Right leg and foot of an 18.5 g walking toy. The toy stands on one leg at a time, with its weight near the midplane. Distances are outward from the midplane (x), and behind and above the ankle axis, in mm; the floor is 5.8 below that axis.

- A link at x 4.7 to 6.1, 4 to 5 wide, comes down from the body and tilts 5.8 degrees each way. Its ankle pin, 2.0 diameter, runs on to x 11.6. Higher up the link widens to an eye 7.5 across, and beside the eye turns a disc 6.2 across, x 6.2 to 7.0. Both are centred about 17 above the ankle and swing from 1.7 to 5.2 behind it.
- A crank pin, 1.6 diameter, x 7.0 to 8.6, travels 3.4 behind the ankle between 15.3 and 18.9 above it. It must hold the sole level. The link can grow in damp air, so allow 0.3 more at the top.
- As the toy stands, the body's floor is 11.6 to 12.7 up and has a slot from x 4.6 to 7.45, from 7.0 ahead of the ankle to 7.9 behind. A rail at x 8.82 begins 22.4 up. In walking, the leg moves as far as 1.7 up, 0.6 down, 0.9 forward and 4.8 back from there.
- The left foot mirrors this one, and each passes over the other with 1.6 of lift.

The leg mustn't pull out. Metallic look. 200,000 a year.

To stand alone, the foot has to reach under the toy's weight. Two bars at toe and heel run 2.8 mm past the midplane. They are 1.05 mm high, so the other foot's bars clear them within the 1.6 mm of lift. The foot is 21.4 mm long.

A tongue 2.5 mm thick rises through the floor's slot, with 0.1 mm on its inner side. A channel 1.5 mm deep in it takes the link and leaves room for its tilt. Above the floor the tongue carries a plate out to x 8.8. The plate overhangs the slot's outer edge by 1.35 mm, so the leg can't be pulled out, and its top bears on the rail and keeps the leg upright. An upright slot 1.7 mm wide in the plate takes the crank pin, with the extra 0.3 mm at its top.

It is moulded in ABS and sprayed silver. The mould parts through the shin; a side core hollows the sole 1.8 mm deep, and the shin is cored too, against sinking.

The part in CadQuery (millimetres):

```python
"""Right leg. The origin is on the midplane at the sole, 2.2 ahead of the ankle axis and 5.8 below it.

+y is behind and +z up. The left leg is built first, on +x, and mirrored, so outward is -x in the result.
"""

from math import asin, atan2, cos, degrees, hypot, radians, sin
import cadquery as cq


def polar(start, length, angle):
    return (start[0] + length * cos(radians(angle)), start[1] + length * sin(radians(angle)))


def bearing(start, end):
    return degrees(atan2(end[1] - start[1], end[0] - start[0]))


def apart(start, end):
    return hypot(end[0] - start[0], end[1] - start[1])


DRAFT = 1.0
FINE_DRAFT = 0.6
SLIDE_DRAFT = 0.5  # on the foot's bars
WALL = 1.1
PLAY = 0.05  # a side, at the crank pin
FINE_PLAY = 0.04  # a side, at the ankle
LEAD_IN = 0.3
BLEND = 0.3
LEG_X = (4.7, 13.0)
TONGUE_X, TONGUE_Y = 7.2, (-3.6, 5.0)  # a channel round the link, from the thigh into the torso
LEG_PARTING = 9.0
FOOT_X, TOE, HEEL = 15.3, -11.4, 10.0
FOOT_EDGE, FOOT_CROWN = 2.9, 3.7
BAR_TIP, BAR_WIDTH, BAR_HIGH = -2.8, 1.3, 1.05
SHIN = [(-2.8, 2.5), (6.3, 2.5), (4.1, 9.9), (-4.3, 9.9)]
THIGH_TOP, THIGH_SLOPE = 15.0, 1.5
THIGH = [(-4.2, 11.4), (4.3, 10.6), (5.7, THIGH_TOP), (-3.7, THIGH_TOP)]
KNEE = [(-3.5, 9.0), (3.9, 9.0), (3.9, 12.0), (-3.5, 12.0)]
KNEE_GROOVE = 0.8
KNEE_PADS = [  # lower lobe, the waist between, upper lobe
    [(-2.5, 8.1), (-4.4, 8.1), (-4.8, 10.0), (-2.3, 11.0)],
    [(-2.5, 9.5), (-4.55, 9.5), (-4.55, 12.0), (-2.5, 12.0)],
    [(-2.45, 10.6), (-4.85, 11.4), (-4.3, 14.4), (-2.5, 14.4)],
]
KNEE_PAD_HALF = 2.4
INSTEP_RIB = [(-2.0, 2.5), (-5.1, 2.5), (-4.6, 8.3), (-2.0, 8.3)], [(-2.0, 2.5), (-2.7, 2.5), (-3.8, 8.3), (-2.0, 8.3)]  # crest, root
CALF_RIB = [(4.0, 2.5), (7.3, 2.5), (5.7, 8.2), (4.0, 8.2)], [(4.0, 2.5), (6.1, 2.5), (4.5, 8.0), (4.0, 8.0)]
LEG_RIB_HALF = (1.0, 2.1)  # crest and root
LEG_DOMES, LEG_DOME = [(1.2, 6.2), (2.0, 12.7)], (1.9, 0.9)
LEG_HOLLOW = [(-1.9, 3.8), (4.7, 3.8), (2.9, 10.0), (3.9, 13.7), (3.9, 24.0), (-2.5, 24.0), (-2.5, 8.0)]
TONGUE_TOP = [(TONGUE_Y[1], 18.8), (3.3, 18.8), (1.2, 20.6), (0.1, 23.0), (-1.2, 23.0), (TONGUE_Y[0], 20.6)]
LEG_PLATE = 1.6
LEG_PLATE_OUTLINE = [(TONGUE_Y[0], 19.5), (5.6, 19.5), (7.6, 20.0), (7.6, 26.0), (6.3, 30.1), (4.0, 30.1), (4.0, 27.0), (TONGUE_Y[0], 21.4)]
LEG_CORE = [(-1.8, 3.9), (-0.3, 3.9), (-0.3, 8.3), (3.2, 8.3), (2.8, 10.0), (3.7, 13.7), (-2.4, 13.7), (-2.4, 8.0)]
LEG_CORE_X = 11.2
SOLE_X, SOLE_Y, SOLE_DEPTH = (6.1, 12.6), (-9.6, 8.2), 1.8
WIND_AT = (1.2, 28.6)
END_PLAY = 0.1
MAIN_MODULE = 0.3
MAIN_TEETH = 40
CAM_PINION = 12
MESH_SET = 0.03  # the centres lie this much closer, since the load pushes the journals apart through their play
CAM_AT = polar(WIND_AT, MAIN_MODULE * (MAIN_TEETH + CAM_PINION) / 2 - MESH_SET, -42)
THROW = 1.1
STANCE = -135.0  # the way the right eccentric points as the robot stands
RIGHT_LEG_Y = -0.6
GUIDE_AT = (7.0, 34.2)
ANKLE, ANKLE_R, ANKLE_LENGTH = (2.2, 5.8), 1.0, 5.5  # on the leg
LINK = 1.4
WEB_X = LEG_X[0] + LINK + END_PLAY
CRANK_PIN_R, YOKE_SLOT = 0.8, 3.6
YOKE_ROOM = 0.3  # more at the slot's top: the nylon links grow in damp air and lower the legs
RIGHT_EYE, LEFT_EYE = polar(CAM_AT, THROW, STANCE), polar(CAM_AT, THROW, STANCE + 180)
LINK_ANGLE = bearing(RIGHT_EYE, GUIDE_AT)
LINK_SWING = bearing(LEFT_EYE, GUIDE_AT) - LINK_ANGLE  # from the right link to the left one
RIGHT_ANKLE = (ANKLE[0] + RIGHT_LEG_Y, ANKLE[1])
LEFT_ANKLE = polar(LEFT_EYE, apart(RIGHT_EYE, RIGHT_ANKLE), bearing(RIGHT_EYE, RIGHT_ANKLE) + LINK_SWING)
CRANK = (RIGHT_ANKLE[0] - LEFT_ANKLE[0]) / 2 / cos(radians(STANCE))  # the crank pin goes as far fore and aft as the ankle
RIGHT_CRANK = polar(CAM_AT, CRANK, STANCE)


def side(x):
    """A workplane (y, z) at x, which looks to the robot's left."""
    return cq.Workplane("YZ", origin=(x, 0, 0))


def outline(points, corner=0.0):
    sketch = cq.Sketch().polygon([*points, points[0]])
    if corner:
        sketch = sketch.vertices().fillet(corner).reset()
    return sketch


def beyond(origin, normal):
    """A block that covers all of the leg on the far side of a plane along y."""
    return cq.Workplane(cq.Plane(origin, (0, 1, 0), normal)).rect(60, 60).extrude(20)


def dome(radius, height):
    """Spherical caps on the leg's outer face."""
    ball = (radius**2 + height**2) / (2 * height)
    return (
        side(LEG_X[1] + height - ball)
        .pushPoints(LEG_DOMES)
        .sphere(ball, angle1=degrees(asin((ball - height) / ball)))
    )


def leg_block(sketch, inner, outer, blend=0.0):
    """A side outline drawn out both ways from the leg's parting line, with draft."""
    block = side(LEG_PARTING).placeSketch(sketch).extrude(outer - LEG_PARTING, taper=FINE_DRAFT)
    if blend:
        block = block.faces(">X").edges().fillet(blend)
    return block.union(side(LEG_PARTING).placeSketch(sketch).extrude(inner - LEG_PARTING, taper=FINE_DRAFT))


def leg_rib(crest, root):
    """A rib whose flanks slope from its crest, on the parting line, down to the shin."""
    narrow, wide = LEG_RIB_HALF
    rows = ((-wide, root), (-narrow, crest), (narrow, crest), (wide, root))
    wires = [
        cq.Wire.makePolygon([cq.Vector(LEG_PARTING + x, y, z) for y, z in points], close=True)
        for x, points in rows
    ]
    return cq.Workplane(obj=cq.Solid.makeLoft(wires, True))


def make_left_leg():
    inner, outer = LEG_X
    profile = (
        cq.Sketch()
        .segment((TOE + 0.45, FOOT_EDGE), (TOE - 0.15, -1))
        .segment((TOE - 0.15, -1), (HEEL + 0.15, -1))
        .segment((HEEL + 0.15, -1), (HEEL - 0.45, FOOT_EDGE))
        .arc((HEEL - 0.45, FOOT_EDGE), (0, FOOT_CROWN), (TOE + 0.45, FOOT_EDGE))
        .assemble()
        .vertices(">Y")
        .fillet(0.4)
        .reset()
    )
    leg = (
        leg_block(profile, inner, FOOT_X + 1)
        .cut(beyond((FOOT_X, 0, 0), (FOOT_EDGE + 0.3, 0, FOOT_X - outer)))
        .faces(">X")
        .edges("not <Z")
        .fillet(0.35)
    )
    for end, way in ((TOE + 0.15, 1), (HEEL - 0.15, -1)):
        bar = [(end - way * 0.15, -1), (end + way * 0.2, BAR_HIGH), (end + way * (BAR_WIDTH - 0.1), BAR_HIGH), (end + way * (BAR_WIDTH + 0.1), -1)]
        leg = leg.union(side(inner).placeSketch(outline(bar, BLEND)).extrude(BAR_TIP - inner, taper=SLIDE_DRAFT))
    leg = leg.cut(beyond((0, 0, 0), (0, 0, -1)))

    leg = leg.union(leg_block(outline(SHIN, BLEND + 0.1), inner, outer, BLEND))
    leg = leg.union(leg_block(outline(THIGH, BLEND + 0.1), inner, outer, BLEND))
    leg = leg.union(leg_block(outline(KNEE), inner, outer - KNEE_GROOVE))
    for pad in KNEE_PADS:
        leg = leg.union(leg_block(outline(pad), LEG_PARTING - KNEE_PAD_HALF, LEG_PARTING + KNEE_PAD_HALF))
    leg = leg.union(leg_rib(*INSTEP_RIB)).union(leg_rib(*CALF_RIB))
    leg = leg.union(dome(*LEG_DOME))

    # The top of the thigh falls outward from the tongue
    leg = leg.cut(beyond((TONGUE_X, 0, THIGH_TOP - PLAY), (sin(radians(THIGH_SLOPE)), 0, cos(radians(THIGH_SLOPE)))))
    root = [(y, THIGH_TOP - WALL / 2) for y in TONGUE_Y]
    leg = leg.union(side(inner).polyline([*root, *TONGUE_TOP]).close().extrude(TONGUE_X - inner))
    leg = leg.union(side(TONGUE_X).placeSketch(outline(LEG_PLATE_OUTLINE, 0.6)).extrude(LEG_PLATE))

    # The crank pin runs in the plate's upright slot and keeps the sole level
    yoke = side(TONGUE_X).center(
        RIGHT_CRANK[0] - RIGHT_LEG_Y,
        CAM_AT[1] - (LEFT_ANKLE[1] - RIGHT_ANKLE[1]) / 2 + YOKE_ROOM / 2,
    )
    width = 2 * (CRANK_PIN_R + PLAY)
    length = YOKE_SLOT + YOKE_ROOM + width
    leg = leg.cut(yoke.slot2D(length, width, 90).extrude(LEG_PLATE))
    leg = leg.cut(yoke.slot2D(length + 2 * LEAD_IN, width + 2 * LEAD_IN, 90).extrude(LEAD_IN + PLAY, taper=45))

    leg = leg.cut(side(inner).placeSketch(outline(LEG_HOLLOW, 0.4)).extrude(WEB_X - inner, taper=DRAFT))
    leg = leg.cut(side(WEB_X).placeSketch(outline(LEG_CORE, 0.4)).extrude(LEG_CORE_X - WEB_X, taper=DRAFT))

    ankle = side(WEB_X).center(*ANKLE)
    leg = leg.cut(ankle.circle(ANKLE_R + FINE_PLAY).extrude(ANKLE_LENGTH + END_PLAY))
    leg = leg.cut(ankle.circle(ANKLE_R + FINE_PLAY + LEAD_IN).extrude(LEAD_IN + PLAY, taper=45))

    (x0, x1), (y0, y1) = SOLE_X, SOLE_Y
    sole = outline([(x0, y0), (x1, y0), (x1, y1), (x0, y1)], 0.8)
    return leg.cut(cq.Workplane("XY").placeSketch(sole).extrude(SOLE_DEPTH, taper=3 * DRAFT))


result = make_left_leg().mirror("YZ")
```
